On a bearing heater, the coil is tightened on its core leg by two wedges driven down from above, one on each side of the sheet stack. Each wedge needs a fixed slope to run on. That slope is this part.

Heights are from the coil's underside, distances from its axis.

- It is glued to the leg's flat side, 35 mm from the axis; allow 0.1 mm for the glue.
- The coil's former has a 100 mm bore and must drop freely over the part before the wedge goes in.
- The wedge is 30 mm wide and 224 mm long, 4 mm thick at its lower tip, and thickens upward by 1 in 25. Its outer face bears on the bore.
- In the middle of its range the wedge's tip is at height 12. It may end 12 mm higher or lower.
- It lies inside an alternating field, at up to 130 °C, and takes side knocks on the coil in compression.
- Make 800 a year.

The wedge fixes the slope, 1 in 25, and the thickness follows from the gap. At height 12 there is 50 - 35.1 - 4 = 10.9 mm between glue and wedge. Twelve millimetres lower the ramp is 0.48 mm thicker, so its foot is 11.38 mm. Over 224 mm it loses 8.96 mm and ends 2.42 mm thick.

It is as wide as the wedge, 30 mm, which supports the wedge's full back. The foot's corners are then √(46.48² + 15²) = 48.8 mm from the axis, so the coil passes them with 1.2 mm to spare.

With its tip at height 24, its highest place, the wedge still bears on 200 mm of ramp.

I saw it from pultruded flat bar and machine the taper on one face; the back stays flat for the glue. Glass fibre carries no eddy currents in the coil's field, and it is stiff enough in compression to pass a knock on to the leg. The bar must be an electrical grade of class F, 155 °C: the resin of common polyester bar softens below 130 °C, and the wedge could then work loose.

The model, in build123d:

```python
"""Wedge ramp. Bonded to the stack's outer sheet by its back, x = 0. The coil passes over it freely."""

from build123d import *

LEG = 70
FORMER_BORE = 100
GLUE_LINE = 0.1
STAVE_W = 30
STAVE_BACK = LEG / 2 + GLUE_LINE
WEDGE_H, WEDGE_TIP, WEDGE_TAPER, WEDGE_RANGE = 224, 4, 1 / 25, 12  # 12 up or down takes up 0.96 of stack and bore either way
WEDGE_RISE, RAMP_FOOT = WEDGE_H * WEDGE_TAPER, FORMER_BORE / 2 - STAVE_BACK - WEDGE_TIP + WEDGE_RANGE * WEDGE_TAPER


def outline(points):
    """A polygon whose face looks up, whichever way its corners run."""
    points = list(points)
    area = sum(a[0] * b[1] - b[0] * a[1] for a, b in zip(points, points[1:] + points[:1]))
    return Face(Wire.make_polygon(points if area > 0 else points[::-1]))


with BuildPart() as ramp:
    with BuildSketch(Plane.XZ):
        add(outline([(0, 0), (RAMP_FOOT, 0), (RAMP_FOOT - WEDGE_RISE, WEDGE_H), (0, WEDGE_H)]))
    extrude(amount=STAVE_W / 2, both=True)

result = ramp.part
```
